Sits on a gloved fingertip and takes the ends of two brake cords. Datum: top face of the sewn base, its centre; y toward the fingertip.

- Cords: 0.5 mm, at x ±3.5, z 8, pulling 20 N together toward -y, and 100 N as a proof load. Each ends in a crimped sleeve 2.5 mm across and long, and swings as the finger bends.
- Base: two rails, y -5 to 5. Their lips overhang outward from x 3.2 to 4.3, undersides at z 1.15, tops at 2.05; stops at y -5. A sprung tongue on the centreline has a 0.7 mm high ramp near y 2.
- The part slides on toward -y by hand and comes off for washing.
- Vibrator, 10 x 4 mm, bonded inside; its 1.3 mm lead comes up at y -7.
- Cap: 1.4 mm thick, seat at z 9.6. Four legs at x ±1.25, y ±8.85, with 0.45 mm beads at z 4.4 to 4.75.
- 6,000 a year.

The vibrator has to be glued in. PC-ABS takes glue well, which acetal doesn't, and it moulds cleanly at this size.

The block is a box 14 x 21 x 11 mm with 1.5 mm walls and a rounded nose. The cords enter through 1.2 mm bores in the rear wall, flared outward to 3 mm so that a bent finger doesn't drag them over an edge. Each sleeve stops behind its bore: 10 N / 3.8 mm² = 2.6 MPa, and 50 N / 3.8 mm² = 13 MPa at the proof load.

Underneath, a channel open at the rear takes the rails. Two feet, 1 mm thick, run under the lips and come up against the stops, so the cords' pull seats the block. It also tips the nose up, with 20 N x 7.5 mm = 150 N mm, and 750 N mm at the proof load, which the feet hold under the lips. Even if the block pivots on the feet's rear ends, their front halves, 7.5 mm away, take 750 / 7.5 = 100 N, or 50 N each: 50 N x 0.62 mm / 0.83 mm³ = 37 MPa in bending. At the proof load the feet's ends bear on the stops with 100 N / 1.9 mm² = 53 MPa, about the yield of PC-ABS, so they are the first place to look for damage. That leaves no margin: the feet must become 1.3 mm thick, with the base's lips, the channel and the pocket's floor 0.3 mm higher, which gives 100 N / 2.5 mm² = 40 MPa. The vibrator would then end at 7.5, still under the cords. A small keel drops behind the tongue's ramp and keeps it from sliding off.

The pocket's floor is at z 3.2. The vibrator then ends at 7.2, under the cords. A 1.7 mm hole lets the lead up, and recesses in both end walls catch the cap's beads.

The part in CadQuery (millimetres):

```python
"""Anchor."""

import math
import cadquery as cq

DRAFT, SHUT_OFF = 1, 3.5  # of walls, and of windows where a mould's halves shut on each other
CATCH_PLAY = 0.15
BLOCK_W, BLOCK_H, ANCHOR_L, BLOCK_R, NOSE_R = 14, 11, 21, 1.8, 4.5
BLOCK_WALL, BLOCK_FLOOR, BLOCK_LIP, CAP_T = 1.5, 3.2, 1.05, 1.4
BORE_D, BORE_X, BORE_Z, BELL_R = 1.2, 3.5, 8, 1.7  # so high that the cords clear a bent joint
LEAD_WAY = 1.7
LEAD_Y = -7
PRONG_X = 1.25
PRONG_W = 1
BEAD = 0.45
BEAD_Z = 4.55
WAY_W, WAY_H, FOOT_T = 8.9, 2.2, 1  # the channel under a block, and its feet
RAIL_L = 10
RAIL_X = 3.2
KEEL = 2


def rib(x, y, tip, root, draft=DRAFT):
    """A rib or blade on the z axis: x by y at its tip, growing toward its root."""
    grow = 2 * abs(root - tip) * math.tan(math.radians(draft))
    return (
        cq.Workplane("XY", origin=(0, 0, tip))
        .rect(x, y)
        .workplane(offset=root - tip)
        .rect(x + grow, y + grow)
        .loft(ruled=True)
    )


def block_plan(length, sides, ends, z):
    """A block seen from above, less so much at its sides and ends; an anchor has a round nose."""
    plan = (
        cq.Sketch()
        .rect(BLOCK_W - 2 * sides, length - 2 * ends)
        .vertices(">Y")
        .fillet(max(NOSE_R - ends, 0.5))
        .reset()
        .vertices("<Y")
        .fillet(max(BLOCK_R - ends, 0.5))
        .reset()
    )
    return cq.Workplane("XY", origin=(0, 0, z)).placeSketch(plan)


def block_feet(low, high):
    """The room of the two feet that run under the base's rails, between two heights."""
    width = WAY_W / 2 - RAIL_X - CATCH_PLAY
    return (
        cq.Workplane("XY", origin=(0, 0, low))
        .rarray(WAY_W - width, 1, 2, 1)
        .rect(width, RAIL_L)
        .extrude(high - low)
    )


def block_underside(length):
    """What is sunk into a block from below: the channel for its base, and a catch for the cap in each end wall."""
    rear, front, ledge = -length / 2 - 1, length / 2 - NOSE_R + 1, BEAD_Z + 0.55
    catch = rib(2 * PRONG_X + PRONG_W + 0.4, 2, ledge, -1, SHUT_OFF)
    catch_y = (length - 2 * BLOCK_WALL + 0.7) / 2
    channel = (
        cq.Workplane("XY", origin=(0, (rear + front) / 2, -1))
        .rect(WAY_W, front - rear)
        .extrude(WAY_H + 1)
    )
    return (
        catch.translate((0, -catch_y, 0))
        .union(catch.translate((0, catch_y, 0)))
        .intersect(rib(WAY_W, length - 2 * (BLOCK_WALL - BEAD), ledge, -1, 0.6))
        .union(channel)
        .cut(block_feet(0, WAY_H))
        .cut(rib(KEEL, KEEL, CATCH_PLAY, WAY_H))
    )


def block_port(length, x):
    """A cord's bore in a block's rear wall, bell-mouthed through the whole wall."""
    flare = math.sqrt(BELL_R**2 - (BORE_D / 2) ** 2)  # where the bell reaches its full radius
    return (
        cq.Workplane("XY", origin=(x, BLOCK_WALL - length / 2, BORE_Z))
        .moveTo(0, 1)
        .lineTo(BORE_D / 2, 1)
        .lineTo(BORE_D / 2, 0)
        .tangentArcPoint((BELL_R, -flare), relative=False)
        .lineTo(BELL_R, -4)
        .lineTo(0, -4)
        .close()
        .revolve(360, (0, 0, 0), (0, 1, 0))
    )


length = ANCHOR_L
seat = BLOCK_H - CAP_T

body = block_plan(length, -0.1, -0.1, 0).extrude(BLOCK_H, taper=0.6)
body = body.faces(">Z").edges().fillet(0.5)
body = body.cut(block_plan(length, BLOCK_LIP, BLOCK_WALL, seat).extrude(CAP_T))
body = body.cut(block_plan(length, BLOCK_WALL, BLOCK_WALL, seat).extrude(BLOCK_FLOOR - seat, taper=0.6))
body = body.cut(block_underside(length))
for k in (-1, 1):
    body = body.cut(block_port(length, k * BORE_X))
body = body.cut(block_feet(FOOT_T, seat))
body = body.cut(cq.Workplane("XY", origin=(0, LEAD_Y, 0)).circle(LEAD_WAY / 2).extrude(seat))

result = body
```
